Staff looking along an aisle should see a lock's status from the side. Each side wall of the housing has a window for this, and we need the clear piece that fills it.

Take the side edge of the circuit board as datum. The wall's inner face is 1.6 mm outward from it and the outer face 3.6 mm. The window is an upright slot with round ends, 13 x 4.4 mm at the inside, opening outward by 1° a side. Its centreline lies 1.6 mm behind the board's rear face, where the LEDs sit. The board is 1.6 mm thick and goes in after this piece.

The piece must stay in place against a finger from outside. Two go into each lock, so 20,000 are made a year, for indoor use at 0 to 50 °C.

The window opens outward, so it cannot hold the piece by itself. The piece is put in from inside and needs a shoulder there. I give it a flange 15.6 x 7 mm and 1.4 mm thick, which overlaps the slot by 1.3 mm all round. The flange fills most of the 1.6 mm between board and wall. The board's edge then lies behind it and stops a finger from pushing it in, without any fastener.

The lens is 12.8 x 4.2 mm, which leaves 0.1 mm a side. It stands 1.5 mm above the flange and ends just below the housing's surface, where it is protected from scuffs. Its outer edge has a 0.5 mm radius.

Clear polycarbonate is injection-moulded with the gate on the flange, out of sight. Both steps have 1° of draft in one direction. The shape is symmetrical, so one part serves both sides.

The part in OpenSCAD (millimetres):

```openscad
// Side light pipe. Stands on z = 0, the lens up; the board's edge lies behind its flange.

$fn = 96;

DRAFT = 1;
SIDE_LIGHT_W = 4.4;
SIDE_LIGHT_H = 13;
PLAY = 0.2;

flange_w = SIDE_LIGHT_W + 2.6;
flange_t = 1.4;
lens_w = SIDE_LIGHT_W - PLAY;
lens_t = 1.5;
lens_fillet = 0.5;
eps = 0.01;

// Stretches a round child into a slot along y
module slot() {
    hull()
        for (side = [-1, 1])
            translate([0, side * (SIDE_LIGHT_H - SIDE_LIGHT_W) / 2, 0])
                children();
}

module flange_end() {
    cylinder(h = flange_t, r1 = flange_w / 2, r2 = flange_w / 2 - flange_t * tan(DRAFT));
}

// Drafted round end with a filleted top edge; its foot sinks into the flange by eps
module lens_end() {
    r = lens_w / 2;
    steps = 24;
    arc_z = lens_t - lens_fillet;
    arc_x = r - arc_z * tan(DRAFT) - lens_fillet / cos(DRAFT);

    rotate_extrude()
        polygon(concat(
            [[0, -eps], [r, -eps], [r, 0]],
            [for (i = [0 : steps])
                let (a = DRAFT + (90 - DRAFT) * i / steps)
                [arc_x + lens_fillet * cos(a), arc_z + lens_fillet * sin(a)]],
            [[0, lens_t]]
        ));
}

module pipe() {
    union() {
        slot() flange_end();
        translate([0, 0, flange_t])
            slot() lens_end();
    }
}

pipe();
```
